- On a vessel's mast, a flat shelf carries a radar ahead of a hollow column. This part closes the shelf's underside and guards the radar's cable.
- Datum: the shelf's underside on the centreline, at the column's front face. The column leans aft by 13.5° as it rises. At the shelf it is 312 mm wide, and its corners are rounded to 36 mm.
- The shelf reaches 431 mm forward. It is 360 mm wide over the 236 mm nearest the column, then narrows to 230 mm at its front. All its corners are rounded to 25 mm.
- A 6 mm cable leaves the column through a 36 mm hole, centred 32 mm below the shelf. It runs level to 236 mm forward, and then goes up.
- Four M8 socket screws with 13 mm heads hold the radar from below, on a 110 mm square centred there. They must stay within reach.
- Spray, wind and ice; little load of its own.
- Make six a year.

The cable hole needs depth at the column, while the shelf's front needs none. So I make a trough that is about 80 mm deep at the column and 20 at the front. At the radar's centre it is still 48 mm deep, and the cable passes 13 mm above its floor.

It is one 4 mm sheet of 5052-H32, laser-cut and bent twice, with three small plates of the same sheet welded in. The floor is flat, and the sides stand at 45°. Because they slope, the trough gets narrower as it gets shallower and stays within the shelf's taper, with about 6 to 40 mm of shelf left outside it for the weld. Only at the two after corners does it stand outside the shelf's rounding, by up to 4 mm; there it is ground flush and closed with weld.

Four 20 mm holes in the floor let a key and the screw heads through to the radar's screws. They lie on the flat between the two bends, which have a 40 mm inside radius.

The after edge is cut to the column's lean and stops 0.8 mm short of its flat front. The floor falls toward this gap, but the gap narrows to 0.45 mm at the underside, where water can bridge it and paint or salt can close it. So the floor's after edge has a notch 10 mm wide and 10 mm deep on the centreline, as a drain.

The bent sheet alone doesn't keep spray out. It leaves a mouth at the front, 211 mm wide and 20 mm high, with a straight way to the column's cable hole; and where the column's corners curve away, it leaves each upper after corner open over a triangle about 48 mm wide and 44 mm deep. So a 4 mm plate is cut to the front opening, and each after corner has a 4 mm triangle with short sides of 54 mm, flush with the after edge, which laps the column's flat front by 6 mm. All three are welded into the trough before it goes up, and the front plate is then welded to the shelf along with the sides. No torch reaches the triangles' upper edges there; they are ground to clear the shelf's weld to the column, and closed with sealant after painting. The four holes in the floor would let spray in too: once the radar is screwed on, each gets a push-in rubber plug for a 20 mm hole in 4 mm sheet, which comes out again for the key. What still comes in by the 0.8 mm gap runs out by the notch.

The model, in CadQuery, without the rubber plugs:

```python
"""Shelf belly. x points to port, y aft from the bow, z up from the waterline; the brief's datum lies at (0, 2121.3, 2722)."""

import math
import cadquery as cq

SKIN = 4
ARCH_TOP = 2200
COLUMN_TOP = 3636
COLUMN_BASE, COLUMN_HEAD = (182, 2000, 2462), (100, 2345, 2640)  # half width, front, back
RADAR_Y, SHELF_Z, SHELF_FRONT, RADAR_BOLTS = 1885, 2722, 1690, 110
BELLY_SLOPE = 0.15
PANEL_Z = 2365

# The plane of the column's flat front
lean = (COLUMN_HEAD[1] - COLUMN_BASE[1]) / (COLUMN_TOP - ARCH_TOP)
PANEL_SEAT = cq.Plane(
    origin=(0, COLUMN_BASE[1] + lean * (PANEL_Z - ARCH_TOP), PANEL_Z),
    xDir=(1, 0, 0),
    normal=(0, -1, lean),
)


def slab(width, length, start, thickness):
    """A square-cornered block parallel to the column's front."""
    return cq.Workplane(PANEL_SEAT).workplane(offset=start).rect(width, length).extrude(thickness)


def thickened(face, thickness=SKIN):
    """A face thickened outward, so that its edges are square to the sheet."""
    return cq.Solid.makeSolid(face.thicken(thickness).Shells()[0])


# The moulded surface of the belly, cut off at the shelf and at its front
square = 1 / math.hypot(1, BELLY_SLOPE)
profile = (
    cq.Sketch()
    .polygon([
        (-215, 45 * square),
        (-85, -85 * square),
        (85, -85 * square),
        (215, 45 * square),
        (-215, 45 * square),
    ])
    .vertices("<Y")
    .fillet(40)
)
belly_plane = cq.Plane(origin=(0, 2130, SHELF_Z), xDir=(-1, 0, 0), normal=(0, 1, -BELLY_SLOPE))
trough = (
    cq.Workplane(belly_plane)
    .workplane(offset=-500)
    .placeSketch(profile)
    .extrude(1000)
    .intersect(
        cq.Workplane("XY")
        .box(1000, 1000, 1000, centered=(True, False, False))
        .translate((0, SHELF_FRONT + 10, SHELF_Z - 1000))
    )
)

access = (
    cq.Workplane("XY", origin=(0, RADAR_Y, SHELF_Z - 120))
    .rarray(RADAR_BOLTS, RADAR_BOLTS, 2, 2)
    .circle(10)
    .extrude(240)
)  # rubber plugs close them
ahead_of_column = slab(2000, 2000, SKIN + 0.8, 2000)

drain = slab(10, 2000, SKIN + 0.8 - 10, 20)  # a notch in the floor's after edge

# Plates that close the trough against spray; the corner plates lap the column's flat front
front_plate = trough.intersect(
    cq.Workplane("XY")
    .box(1000, SKIN, 1000, centered=(True, False, False))
    .translate((0, SHELF_FRONT + 10, SHELF_Z - 1000))
)
at_after_edge = slab(2000, 2000, SKIN + 0.8, SKIN)
corner_plates = trough.intersect(at_after_edge).cut(
    cq.Workplane("XY", origin=(0, 2100, SHELF_Z)).box(2 * 114.5, 1000, 1000)
)

# The floor, the sloping sides and the bends between them all face downward
form = trough.intersect(ahead_of_column).cut(access).cut(drain)
skins = form.faces().filter(lambda face: face.normalAt().z < -0.5).vals()

belly = (
    cq.Workplane("XY")
    .newObject([thickened(face) for face in skins])
    .combine()
    .union(front_plate)
    .union(corner_plates)
)

result = belly
```
